The body of a 1 kW servo motor joins its front flange to its rear plate and passes about 110 W from the stator to the front flange and to still air at 40 °C. From its front face, with +y toward a 30.5 by 40 mm label, it meets the flange's spigot (73.98 mm across, 3 long), the stator core (75.13 across, from 25 to 123, with a tab 3 wide reaching 38.3 from the axis, 15° from +y toward −x) and, at 134, the rear plate's spigot (74.98 across, 3 long); four M4 screws enter each end by about 8 mm at (−21.5, 35) and its quarter turns. It holds the core against 12 N m and the rear plate against 230 N sideways, stays within an 85 mm square, and lets M5 screws with 10 mm washers pass along its diagonals, 45 mm from the axis; 10,000 are needed a year.

One section serves the whole length, so the housing is extruded in 6063-T6, sawn, bored and tapped.

The core is gripped by a shrink fit, which also carries the heat. The 75 mm bore is 0.13 under the core; at 180 °C it opens by 23e-6 × 160 × 75 = 0.28 mm and drops over it. For the first 25 mm the bore is 74, and that step stops the core. A groove 3.3 wide takes the tab, under the flat label strip, where the wall is thick.

Cooling grooves 2.8 wide leave ribs of 2.0. On the side faces they deepen from 1.2 to 5.5 away from the middle, following the round bore, with about 1.8 mm of web at the thinnest. Beside the M4 threads they are shallower, which keeps about 1.6 mm of metal there.

The corners are notched, with hollow floors 5.16 from the mounting screws' axes, so a 5 mm washer radius clears by 0.16, before paint.

CAD program (build123d, mm):

```python
"""Housing."""

import math
from build123d import *

FRAME = 80
FLANGE_T = 8
LEAD_IN = 0.5
HOUSING_L = 134
NOTCH, NOTCH_FLOOR, NOTCH_SAG = 26.2, 31.2, 0.75  # the floor is hollow, and clears an ISO 7089 M5 washer
GROOVE_W, GROOVE_FIRST, GROOVE_PITCH = 2.8, 7.5, 4.8
GROOVE_DEPTHS = (1.2, 2.2, 4, 5.5)  # from the middle of a face outward
GROOVE_DEPTHS_AT_SCREW = (1.2, 2.2, 3, 1.3)
NOTCH_GROOVES, NOTCH_GROOVE_W, NOTCH_GROOVE_DEPTH = (33.3, 37), 2.4, 0.9
STATOR_SEAT_D, FRONT_SEAT_D = 75, 74
TIE_AT = (-21.5, 35)  # one of four screws a quarter turn apart
TIE_TAP_DEPTH = 11
M4 = (4, 0.7, 3.3, 4.5)
CORE_Z = 33
STATOR_KEY_W, STATOR_KEY_H, STATOR_KEY_PLAY, STATOR_KEY_ANGLE = 3, 0.8, 0.3, 105  # clocks the leads, and backs the fit up


def tan(degrees):
    return math.tan(math.radians(degrees))


def quarters(*points):
    """The points, and their copies after each quarter turn."""
    out = []
    for _ in range(4):
        out += points
        points = [(-y, x) for x, y in points]
    return out


def profile(*points, plane=Plane.XZ):
    """A closed outline to revolve or extrude."""
    with BuildSketch(plane) as sketch:
        with BuildLine():
            Polyline(*points, close=True)
        make_face()
    return sketch.sketch


def notch_hollows(notch, floor):
    """What makes the floors of the four corner notches concave."""
    with BuildSketch() as hollow:
        with BuildLine():
            SagittaArc((notch, floor), (floor, notch), -NOTCH_SAG)
            Line((floor, notch), (notch, floor))
        make_face()
    return [Rot(0, 0, 90 * k) * hollow.sketch for k in range(4)]


def tapped(size, depth):
    """A blind tapped hole from z = 0 down, with the drill's deeper end."""
    d, pitch, drill, _ = size
    end = depth + 2 * pitch
    with BuildPart() as hole:
        revolve(profile((0, 0), (d / 2, 0), (d / 2, -depth), (drill / 2, -depth), (drill / 2, -end), (0, -end - drill / 2 * tan(20))), Axis.Z)
    return hole.part


def housing_outline():
    """The extruded section: cooling grooves on four faces and in the notches, a flat strip for the label."""
    half, w, wall, floor = FRAME / 2, GROOVE_W / 2, NOTCH_GROOVE_W / 2, NOTCH - NOTCH_GROOVE_DEPTH

    def half_face(depths, first):
        points = []
        for k in range(first, len(depths)):
            x = GROOVE_FIRST + k * GROOVE_PITCH
            points += [(x - w, half), (x - w, half - depths[k]), (x + w, half - depths[k]), (x + w, half)]
        points.append((NOTCH, half))
        for y in reversed(NOTCH_GROOVES):
            points += [(NOTCH, y + wall), (floor, y + wall), (floor, y - wall), (NOTCH, y - wall)]
        return points + [(NOTCH, NOTCH_FLOOR)]

    outline = []
    for first in (2, 0, 0, 0):  # the underside is grooved like the sides
        outline += half_face(GROOVE_DEPTHS, first)[::-1] + [(-x, y) for x, y in half_face(GROOVE_DEPTHS_AT_SCREW, first)]
        outline = [(y, -x) for x, y in outline]
    with BuildSketch() as section:
        Polygon(*reversed(outline), align=None)
        add(notch_hollows(NOTCH, NOTCH_FLOOR), mode=Mode.SUBTRACT)
    return section.sketch


def stator_key(play=0):
    """The laminations' tab or, with play, its groove in the housing; it lies under the label strip, where the wall is thick."""
    with BuildSketch() as key:
        with PolarLocations(STATOR_SEAT_D / 2 + STATOR_KEY_H + play, 1, start_angle=STATOR_KEY_ANGLE):
            Rectangle(3, STATOR_KEY_W + play, align=(Align.MAX, Align.CENTER))
    return key.sketch


front, seat, step = FRONT_SEAT_D / 2, STATOR_SEAT_D / 2, CORE_Z - FLANGE_T
with BuildPart() as housing:
    extrude(housing_outline(), HOUSING_L, dir=(0, 0, 1))  # the die rounds each corner by 0.4, which is not drawn
    revolve(profile((0, 0), (front + LEAD_IN, 0), (front, LEAD_IN), (front, step), (seat, step), (seat, HOUSING_L - LEAD_IN),
                    (seat + LEAD_IN, HOUSING_L), (0, HOUSING_L)), Axis.Z, mode=Mode.SUBTRACT)
    with Locations(*[Location((x, y, z), (turn, 0, 0)) for x, y in quarters(TIE_AT) for z, turn in ((0, 180), (HOUSING_L, 0))]):
        add(tapped(M4, TIE_TAP_DEPTH), mode=Mode.SUBTRACT)
    extrude(stator_key(STATOR_KEY_PLAY), HOUSING_L, mode=Mode.SUBTRACT)

result = housing.part
```
